The radio, a voltage converter and a control board of a robot vehicle are wired up on the bench and dropped into the hull as one unit. This part carries them.

Datum: the part's middle; x right, y forward.
- Two painted steel rails below, 19 mm wide, at x = ±140 mm, with M6 threads at y = -78 and +86 mm.
- Radio, 0.4 kg: M4 screws at x = -117 and -67, y = ±82.
- Converter, 0.3 kg, giving off about 8 W: M4 at (-20, -77) and (-20, 27).
- Board on rubber mounts with M3 studs 4.5 mm long: x = 38 and 138, y = -49 and 29. Two of them stand over a rail.
- Board's cover: M4 at x = 18 and 158, y = -45 and 25.
- It goes in through an opening 338 mm wide that reaches from y = -131 to +103 mm.
- No nuts underneath: the unit has to sit flat on the rails. Vibration, some damp.

300 a year.

With no nuts allowed below, every thread has to be in the shelf itself, and that sets its thickness. The M3 studs are 4.5 mm long and two of them stand over a rail, so the plate must be thicker than that. I take 4.76 mm, which also gives the M4 screws 1.2 diameters of thread.

Aluminium 6061-T6 takes these threads, is light to lift in and out, and spreads the converter's heat. On painted rails it needs no coating.

The plate is 330 x 196 mm with 10 mm corners. That leaves 4 mm at each side of the opening and about 5 mm at the front. Four 7 mm holes take the M6 screws into the rails. The laser cuts the outline and these holes; the ten M4 and four M3 holes are drilled and tapped afterwards.

CAD program (build123d, mm):

```python
"""Radio shelf."""

from math import acos, sin, tan
from build123d import *

RIGHT, LEFT = SIDES = (1, -1)
PLATE = 4.76
FLOOR_RAIL_X = 140
SHELF, SHELF_Y, SHELF_SCREWS = (330, 196), -515, (-78, 86)
RADIO_AT = (-92, -515)
RADIO_SCREWS = [(x * 25, y * 82) for x in SIDES for y in SIDES]
CONVERTER_AT = (-20, -540)
CONVERTER_SCREWS = [(0, -52), (0, 52)]
PCB_AT = (88, -525)
PCB_HOLES = [(x * 50, y * 39) for x in SIDES for y in SIDES]
PCB_COVER_SCREWS = [(x * 70, y * 35) for x in SIDES for y in SIDES]


def path(points, closed=False):
    """A wire through corners (x, y) or (x, y, radius)."""
    corners, edges, marks = [Vector(p[0], p[1]) for p in points], [], []
    for k, (p, at) in enumerate(zip(points, corners)):
        if len(p) < 3 or not p[2]:
            marks.append([at])
            continue
        a, b = (corners[k - 1] - at).normalized(), (corners[(k + 1) % len(points)] - at).normalized()
        half = acos(a.dot(b)) / 2
        marks.append([at + a * (p[2] / tan(half)), at + (a + b).normalized() * (p[2] / sin(half) - p[2]), at + b * (p[2] / tan(half))])
    for k, mark in enumerate(marks):
        if len(mark) == 3:
            edges.append(Edge.make_three_point_arc(*mark))
        if closed or k + 1 < len(marks):
            edges.append(Edge.make_line(mark[-1], marks[(k + 1) % len(marks)][0]))
    return Wire(edges)


def outline(points):
    """The face inside corners (x, y) or (x, y, radius), looking up."""
    turning = sum(a[0] * b[1] - b[0] * a[1] for a, b in zip(points, [*points[1:], points[0]]))
    return Face(path(points if turning > 0 else points[::-1], closed=True))


def oblong(w, h, r=0):
    return outline([(-w / 2, -h / 2, r), (w / 2, -h / 2, r), (w / 2, h / 2, r), (-w / 2, h / 2, r)])


def holes(d, points, plane=Plane.XY, depth=None):
    """Holes square to a plane: right through, or to that depth on each side of it."""
    with Locations(plane), Locations(*points):
        Hole(d / 2, depth)


def around(at, points):
    return [(at[0] + x, at[1] + y) for x, y in points]


SHELF_TAPS = around(RADIO_AT, RADIO_SCREWS) + around(CONVERTER_AT, CONVERTER_SCREWS)

with BuildPart() as p:
    extrude(oblong(*SHELF, 10), PLATE)
    holes(7, [(s * FLOOR_RAIL_X, y) for s in SIDES for y in SHELF_SCREWS])
    holes(4, around((0, -SHELF_Y), SHELF_TAPS + around(PCB_AT, PCB_COVER_SCREWS)))
    holes(3, around((0, -SHELF_Y), around(PCB_AT, PCB_HOLES)))

result = p.part
```
